- Holds the soap film that a toy's fan blows into bubbles, and brings solution to it.
- Datum: the end of the air duct, on its axis; forward is positive.
- Duct: ABS, 12.6 mm outside at its end and 10 mm inside. The part sits on it.
- Wiper shaft: 2 mm steel on the axis, needing a bearing here. A 3 mm collar on it ends at -0.05.
- Wiper: one arm reaching 10.2 mm from the axis, its back at +1.6. It spreads solution over the front face.
- Nozzle: fits round the part with a 23.3 mm bore, and its shoulder rests at +1.5.
- Supply: silicone tube, 3.5 outside and 2 mm inside, arriving from behind at 4.8 mm to the right and 8.3 mm up.
- Air: at least 38 Pa on weak cells. Surface tension 0.025 N/m.
- Always wet. 100,000 a year.

The film must let go below 38 Pa. Between an 11 mm bore and a 4 mm hub the gap is 3.5 mm, and the film bursts free at 2 × 0.025 / 0.00175 = 29 Pa. A larger hub would raise that.

The hub is also the shaft's front bearing, with a 2.15 mm bore. Three spokes 1.3 mm wide carry it. They stop 0.35 mm behind the face, so one film spans the whole ring instead of three separate windows.

The disc is 23.2 mm across and 1.5 mm thick, which brings its face within 0.15 mm of the wiper. Solution comes out of a hole of about 0.8 mm, 9.6 mm from the axis, just inside the wiper's sweep. Behind it a 2.9 mm spigot, 5 mm long, stretches the 2 mm tube and grips it.

A collar 2.8 mm deep with a chamfered mouth fits over the duct and is cemented there.

ABS bonds to the duct of the same plastic. Injection moulding forms the ring with two halves and no slide.

The part in CadQuery (millimetres):

```python
"""Film ring. z runs forward along the duct's axis, and the duct's end, the datum, lies at z = 28; x points to the toy's left, y up."""

import math
import cadquery as cq

CASE_WALL = 1.3
LEAD_IN = 0.3
SHAFT_D = 2
PLAY = 0.15
RUN_D = SHAFT_D + PLAY
DUCT_D = 10.6
DUCT_END = 28
FEED_TUBE = (3.5, 2)
HOSE_GRIP = 0.9
SPIGOT_LENGTH = 5
RING_D = 23.2
RING_FACE = DUCT_END + 1.5
FILM_D = 11
FILM_HUB_D = 4
FEED_PORT = (-4.8, 8.3)


def peg(at, d, z0, z1, draft=0.6):
    """A round boss or hole of diameter d at z0, narrowing to z1."""
    height = abs(z1 - z0)
    tip_r = d / 2 - height * math.tan(math.radians(draft))
    cone = cq.Solid.makeCone(d / 2, tip_r, height, cq.Vector(*at, z0), cq.Vector(0, 0, z1 - z0))
    return cq.Workplane(obj=cone)


def lead_in(at, d, mouth, toward, size=LEAD_IN):
    """The chamfer at the mouth of a hole."""
    return peg(at, d + 2 * size, mouth, mouth + math.copysign(size + 0.1, toward - mouth), 45)


def nosed(at, d, z0, z1, nose, slope=45, draft=0.6):
    """A peg with a coned end."""
    neck = z1 - math.copysign(nose, z1 - z0)
    neck_d = d - 2 * abs(neck - z0) * math.tan(math.radians(draft))
    return peg(at, d, z0, neck, draft).union(peg(at, neck_d, neck, z1, slope))


def spigot(at, size, root, way):
    """The coned spigot that a hose of that size is pushed on, and the hole to cut through it and the wall behind it."""
    d, tip = size[1] + HOSE_GRIP, root + way * SPIGOT_LENGTH
    return nosed(at, d, root, tip, 0.8, 15, 0.5), peg(at, d - 1.95, tip, root - 2.2 * way, 0.55)


duct = DUCT_D + 2 * CASE_WALL - 0.5
nipple, port = spigot(FEED_PORT, FEED_TUBE, DUCT_END, -1)
datum = cq.Workplane("XY", origin=(0, 0, DUCT_END))

ring = (
    datum.circle(RING_D / 2).extrude(RING_FACE - DUCT_END)
    .union(datum.circle(duct / 2 + 1).extrude(-2.8))
    .union(nipple)
    .cut(peg((0, 0), duct, DUCT_END, DUCT_END - 3, -0.6))
    .cut(lead_in((0, 0), duct, DUCT_END - 2.8, DUCT_END))
    .cut(datum.circle(FILM_D / 2).extrude(RING_FACE - DUCT_END))
)

# The spokes lie behind the face, so that the film spans the whole ring
spokes = (
    datum.polarArray((FILM_D + FILM_HUB_D) / 4, 30, 360, 3)
    .rect((FILM_D - FILM_HUB_D) / 2 + 0.6, 1.3)
    .extrude(1.15)
)

result = (
    ring.union(spokes)
    .union(datum.circle(FILM_HUB_D / 2).extrude(RING_FACE - DUCT_END))
    .cut(datum.circle(RUN_D / 2).extrude(RING_FACE - DUCT_END))
    .cut(port)
)
```
